Design the sliding rod that spreads two opposite 9 mm balls to clamp a lathe cutting head. It moves 6 mm rearward in a 12 mm bore; with positions taken from the holder's nose face, the ball centres start at 14.3 mm, 5.9 mm off the axis, in bores that lean 15° toward the nose, and must stand 8.4 to 9.1 mm off the axis over the last 2.8 mm of stroke. A yoke with an M8 × 1 hole, its face at 23.7 mm and its thread ending at 32.3 mm, pulls with 2.85 kN, and 100 bar coolant arriving just ahead of that face must leave at the rod's front end, which also pushes the head out on release from about 2 mm ahead of the nose face, adjustable in fine steps.

Most of the ball's lift should be quick and the rest strong. Each track therefore has a pocket, a 45° exit, a rounded crest and a 13° ramp, whose straight 3.8 mm covers the last 2.8 mm of stroke. Across, the track has a 4.65 mm radius, close to the ball's 4.5 mm, to spread the contact.

The rod is turned from 20MnCr5, milled with a ball cutter and carburised, then ground on stem and ramps. The two tracks are alike at 180°, so half turns of the M8 × 1 stud shift the tip by 0.5 mm and still turn a track to each ball. But they shift the tracks by 0.5 mm too, and the pockets give the balls only 0.15 mm of play. One step off, the balls stand 0.6 to 1 mm too far out on release and hold the head, so the tip can't be adjusted this way. Instead it starts 2.5 mm ahead of the nose face, 0.5 mm more than it needs, and is ground back in fine steps at assembly, its edge then broken again. The tip only pushes, and can spare the hard case that this takes off.

The threads of stud and yoke start so that one setting seats the balls within 0.1 mm. In the plane of the tracks, on one side, a root of the stud's thread lies 13.7 mm behind the pocket's centre, which is 28 mm behind the nose face on release. The yoke's designer is asked for a crest at that same place. Each is held within 0.05 mm, or 18° of turn.

Two 2 mm jets run from the tip into a 6.7 mm neck behind the shoulder, where the coolant arrives. The neck is the weakest section: 31 mm² carries 2.85 kN plus 0.8 kN from coolant on the yoke's face, or about 118 MPa. Two O-ring grooves keep coolant off the tracks between them.

The part in build123d (millimetres):

```python
"""Lock rod."""

from math import radians, tan
from build123d import *

BREAK = 0.5  # edge chamfers and lead-ins
GLAND_W = 2
GLAND_DEPTH = 1.2
BALL_D = 9
BALL_X = 14.3
BALL_R = 5.9
ROD_D, TIP_X = 11.96, -2.5  # the tip has 0.5 to be ground back at assembly
JET_D, JET_Y = 2, 3
ROD_SEAL_X = (0, 19.5)
NECK_X = 22.3
STUD_THREAD = 8  # M8 x 1; in the tracks' plane, on one side, a root lies 13.7 behind the pocket's centre, within 0.05
STUD_END = 31.5
STUD_NECK_D = 6.7
STUD_NECK_W = 2.5
TRACK_R, CREST_R = 4.65, 1.5  # across the ball tracks, and along the crest between exit and ramp
EXIT_L, EXIT_ANGLE, RAMP_L, RAMP_ANGLE = 2.1, 45, 5.5, 13


def groove(x, r, depth=GLAND_DEPTH, width=GLAND_W):
    """The four corners of a groove in a half section, along +x."""
    return [(x, r), (x, r - depth), (x + width, r - depth), (x + width, r)]


def ball_track():
    """Centre line of a track as (x, z): pocket, corner between steep exit and ramp, end of the ramp."""
    pocket = BALL_R + TRACK_R - BALL_D / 2
    knee = pocket + EXIT_L * tan(radians(EXIT_ANGLE))
    return [(BALL_X, pocket), (BALL_X - EXIT_L, knee), (BALL_X - EXIT_L - RAMP_L, knee + RAMP_L * tan(radians(RAMP_ANGLE)))]


def drilled(plane, d, depth, point=140):
    """The room of a drilled hole, from the plane's origin against its normal."""
    with BuildSketch(Plane(plane.origin, plane.x_dir, plane.y_dir)) as half:
        Polygon((0, 0), (d / 2, 0), (d / 2, depth), (0, depth + d / 2 / tan(radians(point / 2))), align=None)
    return revolve(half.sketch, Axis(plane.origin, plane.z_dir), mode=Mode.PRIVATE)


# A ball track: a steep exit from the pocket, a rounded crest, then the locking ramp
with BuildPart() as track:
    with BuildLine(Plane.XZ) as path:
        FilletPolyline(*ball_track(), radius=CREST_R + TRACK_R)
    ends = [Plane(path.line @ t, (0, 1, 0), path.line % t * (2 * t - 1)) for t in (0, 1)]
    with BuildSketch(ends[0]):
        Circle(TRACK_R)
    sweep()
    with Locations(ends):
        Sphere(TRACK_R, arc_size1=0, align=None)

r = ROD_D / 2
with BuildPart() as rod:
    with BuildSketch():
        Polygon(
            (TIP_X, 0), (TIP_X, r - BREAK), (TIP_X + BREAK, r), *groove(ROD_SEAL_X[0], r), *groove(ROD_SEAL_X[1], r),
            (NECK_X, r), *groove(NECK_X, STUD_THREAD / 2, (STUD_THREAD - STUD_NECK_D) / 2, STUD_NECK_W)[1:],
            (STUD_END - BREAK, STUD_THREAD / 2), (STUD_END, STUD_THREAD / 2 - BREAK), (STUD_END, 0), align=None)
    revolve(axis=Axis.X)
    add([track.part, track.part.rotate(Axis.X, 180)], mode=Mode.SUBTRACT)

    # Two jets, which open into the neck; they also take a pin spanner
    for y in (-JET_Y, JET_Y):
        add(drilled(Plane((TIP_X, y, 0), (0, 1, 0), (-1, 0, 0)), JET_D, NECK_X + JET_D - TIP_X), mode=Mode.SUBTRACT)

result = rod.part
```
